- Job: seals the way of three motor leads through the deck of a drone's motor mount. The speed controller lies in the dry space below, the open motor above.
- Opening: a slot with round ends, 14 × 7 mm overall, through a sloping nylon deck 3 to 4 mm thick.
- Leads: three side by side, each 2.2 mm in diameter, already fitted with plugs wider than themselves.
- Surroundings: rain, spray with dilute cleaning liquid, warmth and vibration from the motor.
- It must stay in by itself and come out for service.
- Four to an aircraft, 60 aircraft a year.

A rubber stopper seals the slot and the leads at once, and can be pulled out again. EPDM stands weather and watery cleaning liquid. Cut from 5 mm sheet, it needs no mould, and it is thicker than the deck, so the whole edge of the slot is gripped.

The outline follows the slot with 0.6 mm added, 14.6 × 7.6 mm, and this squeeze holds it in place. Three 2.2 mm holes stand 4 mm apart, which leaves 1.8 mm of rubber between neighbouring leads and 2.2 mm at the ends. The holes follow in a jig. Because the plugs will not go through, a knife slit to each hole lets the leads in from the side, and the slot presses the slits shut.

The model, in build123d:

```python
"""Phase lead bung."""

from build123d import *

BUNG_T = 5
BUNG_TIGHT = 0.6
PHASE_LANE = (4, 0, 2.2)
PHASE_SLOT = (14, 7)
CUT = Mode.SUBTRACT


def both(x, *rest):
    return [(x, *rest), (-x, *rest)]


PHASE_LANES = both(*PHASE_LANE) + [(0, *PHASE_LANE[1:])]


def flat_holes(spots, d):
    with Locations(*spots):
        Circle(d / 2, mode=CUT)


def bung(length, width, leads):
    """A rubber stopper for an opening of that size; the knife cuts that let the leads in are left out."""
    with BuildPart() as part:
        with BuildSketch():
            SlotOverall(length + BUNG_TIGHT, width + BUNG_TIGHT) if length > width else Circle((width + BUNG_TIGHT) / 2)
            for x, y, d in leads:
                flat_holes([(x, y)], d)
        extrude(amount=BUNG_T)
    return part.part


result = bung(*PHASE_SLOT, PHASE_LANES)
```
